We need 400 a year of a frame that closes the underside of a quadcopter's propeller cage on one side. Take the point midway between the two rotor axes as datum, x outboard and y toward the tail: the rotors are at (0, ±50) mm, and their 90 mm propellers must come out downward past this frame. M2-threaded posts, 3.5 mm across, stand on it at (0, ±100.5), (50.5, ±50), (-48.5, ±50.5) and (-42.5, 76.5), and a printed mount with an M2 thread at (-46, -70). At (-48.5, ±50.5) a body plate is clamped underneath. Motor shafts reach 2.2 mm below its top face and mustn't stick out underneath. It carries no motor, but shares a wall bump of 0.35 J, and it should be light.

With no motor to carry, the frame needs no spokes. It is an open oval rim, 5 mm wide on a 50.5 mm radius, which leaves 48 mm round each rotor axis for a propeller of 45 mm radius to drop out. Only the inboard pads reach in to 45 mm, level with the blade tips. They are 7 mm wide, so a gap between blades is turned to them.

The shafts set the thickness: 2.5 mm covers their 2.2 mm with 0.3 mm to spare. Aluminium 7075-T6 gives a thin rim a high yield strength for bumps.

The piece is routed from plate. Grooves 3.2 mm wide and 1.5 mm deep take 38% off the rim's section where they run, and leave a 1 mm web. They stop before each post, so the screws bear on solid metal. The inboard side between the pads is left open, since nothing there needs a rim. Hands hold the cage by the outline's edges, which routing leaves sharp. So the router also breaks them by 0.25 mm on both faces, with the piece turned over in between. On the grooved face, that leaves 0.65 mm of the 0.9 mm walls beside the grooves. The program calls for this break by its size and doesn't draw it.

The part in FreeCAD (millimetres):

```python
"""Right lower guard, drawn with its grooves up. It is fitted turned over: its top face is at z = 0, and z points down."""

import math
import FreeCAD as App
import Part
from FreeCAD import Vector

LOWER_T = 2.5
MOTOR_X, MOTOR_Y = 61, 50
RING_R, RIM_W = 50.5, 5
CORNER_R = 1.5
INNER_POST = (12.5, 50.5)
NOSE_SCREW = (15, -70)
TAIL_POST = (18.5, 76.5)
POST_PAD_R = 3.5  # end of a lower guard
GROOVE_WALL, GROOVE_WEB = 0.9, 1
RIM_GROOVES = [(7, 83), (97, 140)]  # degrees round a motor from outboard; the rim stays solid at the posts and toward its roots
GROOVE_TO = 44
# guard edge break: 0.25 all round the outline, on both faces; it is cut by the router, and not drawn
M2_CLEAR = 2.2
PRINT_CLEAR = 2.4
SIDES = (1, -1)


def pair(point):
    """A place and its mirror image across the middle of the aircraft."""
    return [(side * point[0], point[1]) for side in SIDES]


RIM_POSTS = [(0, end * (MOTOR_Y + RING_R)) for end in SIDES] + [(RING_R, end * MOTOR_Y) for end in SIDES]
INNER_POSTS = [(x, end * y) for end in (-1, 1) for x, y in pair(INNER_POST)]
GUARD_HOLES = RIM_POSTS + [(x - MOTOR_X, y) for x, y in INNER_POSTS + [TAIL_POST] if x > 0]
GUARD_NOSE_HOLE = (NOSE_SCREW[0] - MOTOR_X, NOSE_SCREW[1])  # wider than the rest, for the scatter of a print


def prism(curves, z):
    """A closed outline, extruded up from z by the guard's thickness."""
    face = Part.Face(Part.Wire([c.toShape() for c in curves]))
    return face.translated(Vector(0, 0, z)).extrude(Vector(0, 0, LOWER_T))


def slot(x, half, r, z=0):
    """A round-ended slot along y, with its end centres at y = -half and half."""
    return prism([
        Part.Arc(Vector(x + r, half, 0), Vector(x, half + r, 0), Vector(x - r, half, 0)),
        Part.LineSegment(Vector(x - r, half, 0), Vector(x - r, -half, 0)),
        Part.Arc(Vector(x - r, -half, 0), Vector(x, -half - r, 0), Vector(x + r, -half, 0)),
        Part.LineSegment(Vector(x + r, -half, 0), Vector(x + r, half, 0)),
    ], z)


def arc_slot(start, stop, r, z):
    """A round-ended slot along the ring of the motor at +y."""
    def at(radius, degrees, along=0):
        a = math.radians(degrees)
        return Vector(radius * math.cos(a) - along * math.sin(a),
                      MOTOR_Y + radius * math.sin(a) + along * math.cos(a), 0)

    outer, inner, middle = RING_R + r, RING_R - r, (start + stop) / 2
    return prism([
        Part.Arc(at(outer, start), at(outer, middle), at(outer, stop)),
        Part.Arc(at(outer, stop), at(RING_R, stop, r), at(inner, stop)),
        Part.Arc(at(inner, stop), at(inner, middle), at(inner, start)),
        Part.Arc(at(inner, start), at(RING_R, start, -r), at(outer, start)),
    ], z)


def upright_edges(shape):
    return [e for e in shape.Edges if e.BoundBox.ZLength > LOWER_T / 2]


def open_rim(gap_half):
    """The oval rim, open on its inner side."""
    rim = slot(0, MOTOR_Y, RING_R + RIM_W / 2).cut(slot(0, MOTOR_Y, RING_R - RIM_W / 2))
    gap = Part.makeBox(4 * RIM_W, 2 * gap_half, LOWER_T, Vector(-RING_R - 2 * RIM_W, -gap_half, 0))
    return rim.cut(gap)


def rim_grooves():
    wide = RIM_W - 2 * GROOVE_WALL
    grooves = [arc_slot(start, stop, wide / 2, GROOVE_WEB) for start, stop in RIM_GROOVES]
    grooves += [g.mirror(Vector(0, 0, 0), Vector(0, 1, 0)) for g in grooves]
    grooves.append(slot(RING_R, GROOVE_TO, wide / 2, GROOVE_WEB))
    return grooves


pad_x = INNER_POST[0] - MOTOR_X
pads = []
for end in SIDES:
    pad = Part.makeBox(pad_x + POST_PAD_R + RING_R + RIM_W / 2, 2 * POST_PAD_R, LOWER_T,
                       Vector(-RING_R - RIM_W / 2, end * INNER_POST[1] - POST_PAD_R, 0))
    pads.append(pad.makeFillet(POST_PAD_R - 0.5, upright_edges(pad)))

guard = open_rim(INNER_POST[1]).multiFuse(pads).removeSplitter()
corners = []
for e in upright_edges(guard):
    c = e.CenterOfMass
    if (abs(math.hypot(c.x, abs(c.y) - MOTOR_Y) - RING_R + RIM_W / 2) < 0.01
            and c.x < -RING_R / 2 and abs(c.y) > MOTOR_Y):
        corners.append(e)
guard = guard.makeFillet(CORNER_R, corners)

for groove in rim_grooves():
    guard = guard.cut(groove)
for x, y in GUARD_HOLES:
    guard = guard.cut(Part.makeCylinder(M2_CLEAR / 2, LOWER_T, Vector(x, y, 0)))
guard = guard.cut(Part.makeCylinder(PRINT_CLEAR / 2, LOWER_T, Vector(*GUARD_NOSE_HOLE, 0)))

result = guard
Part.show(result)
```
